A fixed cover must keep falling dust and parts off a guide rail while carriages travel past, in four sections a track, 160 a year. Measured from the track's centre line and the surface the cover stands on: a cable chain fills the middle out to 38 mm. The guide blocks and drives begin at 90 mm and rise to 92 mm, and a drive flange 91 mm high passes from 145 mm outward. The carriage's upright stands at 175 mm, its pinion guard reaches in to 173 mm at a height of 98 to 100 mm, and its cables hang down to 113 mm. M5 threads lie 52 mm out, at 40, 500 and 1,024 mm along each 1,065 mm section; joints are held by M4 screws 88, 115 and 142 mm out, 18 mm past the joint. A hand may press 100 N on the outer edge.

The cover can only be held from the channel side, because the carriage passes on the other. That makes it a cantilever: a foot, an upright skirt 74 mm out, a flat top at 108 mm and a sloping lip. Three bends in 2 mm DC01 make it, with no tooling, and it is powder coated.

The lip ends about 169 mm out, 4 mm short of the pinion guard and 6 mm short of the upright, and its edge clears the drive flange by 5 mm. It also stiffens the free edge. A hand's 100 N, spread over 300 mm, gives 100 x 94 / (300 x 2² / 6) = 47 MPa, and the edge sinks about 3 mm without touching.

The foot starts 42 mm out, 4 mm from the chain. Each section is 1,064 mm long, which leaves a 1 mm joint. Three open slots in one end take the joint's screws and allow for length errors.

The model, in OpenSCAD:

```openscad
// Left cover.

$fn = 96;

LENGTH = 4260;
TUBE = 100;
BEAM_Z = 270;
RAIL_X = 125;
DECK = BEAM_Z + TUBE / 2;
CHANNEL = 2 * RAIL_X - TUBE;
SHEET = 2;
COVER_T = 2;
COVER_COUNT = 4;
COVER_GAP = 1;
COVER_Z = 438;
COVER_OUT = 158;
COVER_LIP = 10;
COVER_PITCH = LENGTH / COVER_COUNT;
COVER_L = COVER_PITCH - COVER_GAP;
COVER_FOOT_X = 42;
COVER_SCREW_X = 52;
COVER_SCREW_D = 6.5;
COVER_SCREW_YS = [40, 500, COVER_L - 40];
SEAM_XS = [88, 115, 142];
SEAM_Y = 18;
SEAM_SLOT = 4.5;
BAR_T = 8;
CHAIN_FLOOR_Z = DECK + BAR_T + SHEET;

skirt = (CHANNEL - COVER_T) / 2;
low = COVER_T / 2;
high = COVER_Z - CHAIN_FLOOR_Z - COVER_T / 2;
bend = 1.5 * COVER_T;
eps = 0.1;

function arc(centre, r, from, to, steps = 24) =
    [for (i = [0:steps])
        let (a = from + (to - from) * i / steps)
        centre + r * [cos(a), sin(a)]];

// One face of the sheet, at distance d from its middle.
function face(d) = concat(
    [[COVER_FOOT_X, low + d]],
    arc([skirt - bend, low + bend], bend - d, -90, 0),
    arc([skirt + bend, high - bend], bend + d, 180, 90),
    arc([COVER_OUT - bend * tan(22.5), high - bend], bend + d, 90, 45),
    [[COVER_OUT + COVER_LIP, high - COVER_LIP] + d * [cos(45), sin(45)]]
);

function reversed(points) = [for (i = [len(points) - 1:-1:0]) points[i]];

// The section of a sheet, bent to an inside radius of one thickness.
module folded() {
    polygon(concat(face(COVER_T / 2), reversed(face(-COVER_T / 2))));
}

module seam_slot() {
    hull()
        for (y = [-1, 1] * (SEAM_Y + 2))
            translate([0, y])
                circle(d = SEAM_SLOT);
}

mirror([1, 0, 0])
difference() {
    translate([0, COVER_L, 0])
        rotate([90, 0, 0])
            linear_extrude(height = COVER_L)
                folded();

    for (x = SEAM_XS)
        translate([x, 0, high - COVER_T])
            linear_extrude(height = 2 * COVER_T)
                seam_slot();

    for (y = COVER_SCREW_YS)
        translate([COVER_SCREW_X, y, -eps])
            cylinder(d = COVER_SCREW_D, h = COVER_T + 2 * eps);
}
```
